Design the end piece of a robot arm, to which users bolt their tools. Datum: the last joint's output face, z outward, angles right-handed about z.

The joint offers a pilot Ø13.96 × 3, six M4 threads on Ø23 from 0°, about 8 mm deep, and a 3 mm dowel at radius 14, −30°, standing 4 mm proud. A fixed ring of Ø74 lies 0.8 mm behind the output face.

The outer face must follow ISO 9409-1-50-4-M6: Ø63 face, Ø31.5 pilot bore, four M6 on Ø50 at 45°, 6 mm pin hole at 180°. It may lie up to 35 mm from the datum. A panel socket with an M8 × 1 thread and a Ø19 head must face sideways at 0°; its two 1.5 mm wires come through the joint's centre.

Tools weigh up to 5 kg, and a brake stop gives 30 N m about the joint's axis. Splashes occur. Quantity: 50 a year.

Nearly every surface is concentric, so the piece is turned from 6061-T6 bar and then drilled.

The standard's Ø31.5 pilot bore is carried 20 mm deep, down to a 7 mm floor. The M4 heads reach Ø30 and so pass through it, and the joint's screws go in from the tool side. To carry 30 N m by friction alone (0.15), each of the six must clamp with 30 / (6 × 0.0115 × 0.15) = 2.9 kN, within reach of an M4.

The length is 27 mm. The socket decides it: its Ø20 flat seat, 13.5 mm from the joint, needs solid metal on both sides. From there the M8 thread runs into the large bore, where the wires arrive through a Ø14 hole in the floor. That hole also fits the joint's pilot.

The body is Ø74, like the ring behind it, and steps to Ø63 for the last 2 mm.

The large bore is open toward the tool and leads to the joint's wires, so the part alone doesn't keep splashes out. Each tool must cover the bore with a closed back, and a cover plate must be bolted on whenever the arm stands without a tool. The arm still lacks this plate and its gasket. They are asked of the arm's designer, one set with each arm: a plate of Ø63 × 3 in aluminium, on a 1 mm EPDM gasket of Ø63 outside and Ø31.5 inside. Both need four Ø6.6 holes on the M6 circle and a Ø6.5 hole at 180°, since a tool's pin may stay behind in the flange. M6 × 12 screws then reach 12 − 3 − 1 = 8 mm into the threads, which are 10.5 mm deep. The flange's M6 and pin holes are blind, and between them and the bore's chamfered mouth the gasket bears on at least 5.5 mm of flat face, so water in the holes doesn't reach the bore.

The part in CadQuery (millimetres):

```python
"""Tool flange. z = 0 on the outer face, z outward; the joint's output face lies at z = -27."""

import math
import cadquery as cq

FLANGE_LEN = 97
J6_FACE = -70
PITCH = {6: 1}
CLEAR = {4: 4.5}
LEAD_IN = 0.4
DRILL_ANGLE = 140


def turned(points):
    """A solid turned about z from its (r, z) outline."""
    return cq.Workplane("XZ").polyline(points).close().revolve(360, (0, 0, 0), (0, 1, 0))


def drill_tip(d):
    """Length of the cone that a drill leaves."""
    return d / 2 / math.tan(math.radians(DRILL_ANGLE / 2))


def stepped_hole(d, depth, core, deep):
    """A tapped or reamed hole with its pilot drill, going down from z = 0."""
    return turned([
        (0, 0), (d / 2, 0), (d / 2, -depth), (core / 2, -depth),
        (core / 2, -deep), (0, -deep - drill_tip(core)),
    ])


PILOT_D = 14
DOWEL_D = 3
SMALL_D = 74
BEARING_BORE = 30
OUT_SCREW = (4, 23, 6)  # thread, circle, count

OUTPUT_T = 7
ISO_FACE, ISO_PCD, ISO_PILOT, ISO_PIN = 63, 50, 31.5, 6  # ISO 9409-1-50-4-M6
FLANGE_BACK, SOCKET_Z, SOCKET_SEAT = -FLANGE_LEN - J6_FACE, -13.5, 35.5

# Turned body, with a lead-in on every outside edge
outer = [
    (SMALL_D / 2 - LEAD_IN, FLANGE_BACK),
    (SMALL_D / 2, FLANGE_BACK + LEAD_IN),
    (SMALL_D / 2, -2 - LEAD_IN),
    (SMALL_D / 2 - LEAD_IN, -2),
    (ISO_FACE / 2, -2),
    (ISO_FACE / 2, -LEAD_IN),
    (ISO_FACE / 2 - LEAD_IN, 0),
]
inner = [
    (PILOT_D / 2 + LEAD_IN, FLANGE_BACK),
    (PILOT_D / 2, FLANGE_BACK + LEAD_IN),
    (PILOT_D / 2, FLANGE_BACK + OUTPUT_T - LEAD_IN),
    (PILOT_D / 2 + LEAD_IN, FLANGE_BACK + OUTPUT_T),
    (ISO_PILOT / 2, FLANGE_BACK + OUTPUT_T),
    (ISO_PILOT / 2, -LEAD_IN),
    (ISO_PILOT / 2 + LEAD_IN, 0),
]
flange = turned(outer + inner[::-1])

# Tool face: four M6 threads and the pin hole
tap = stepped_hole(6, 10.5, 6 - PITCH[6], 10.5 + 2.5 * PITCH[6])
for k in range(4):
    flange = flange.cut(tap.translate((ISO_PCD / 2, 0, 0)).rotate((0, 0, 0), (0, 0, 1), 45 + 90 * k))
flange = flange.cut(stepped_hole(ISO_PIN, 6, ISO_PIN - 0.2, 6.7).translate((-ISO_PCD / 2, 0, 0)))

# Joint face: output screws and the dowel hole
output_screws = (
    cq.Workplane("XY", origin=(0, 0, FLANGE_BACK))
    .polarArray(OUT_SCREW[1] / 2, 0, 360, OUT_SCREW[2])
    .circle(CLEAR[OUT_SCREW[0]] / 2)
    .extrude(OUTPUT_T)
)
dowel_d = DOWEL_D + 0.2
dowel = (
    turned([(0, 0), (dowel_d / 2, 0), (dowel_d / 2, 4.5), (0, 4.5 + drill_tip(dowel_d))])
    .translate((BEARING_BORE / 2 - 1, 0, FLANGE_BACK))
    .rotate((0, 0, 0), (0, 0, 1), -180 / OUT_SCREW[2])
)
flange = flange.cut(output_screws).cut(dowel)

# Socket in the side: flat seat and M8 thread through to the bore
socket = cq.Workplane("YZ", origin=(SOCKET_SEAT, 0, SOCKET_Z))
flange = flange.cut(socket.circle(20 / 2).extrude(SMALL_D / 2 - SOCKET_SEAT))
flange = flange.cut(socket.circle(8 / 2).extrude(-21))

result = flange
```
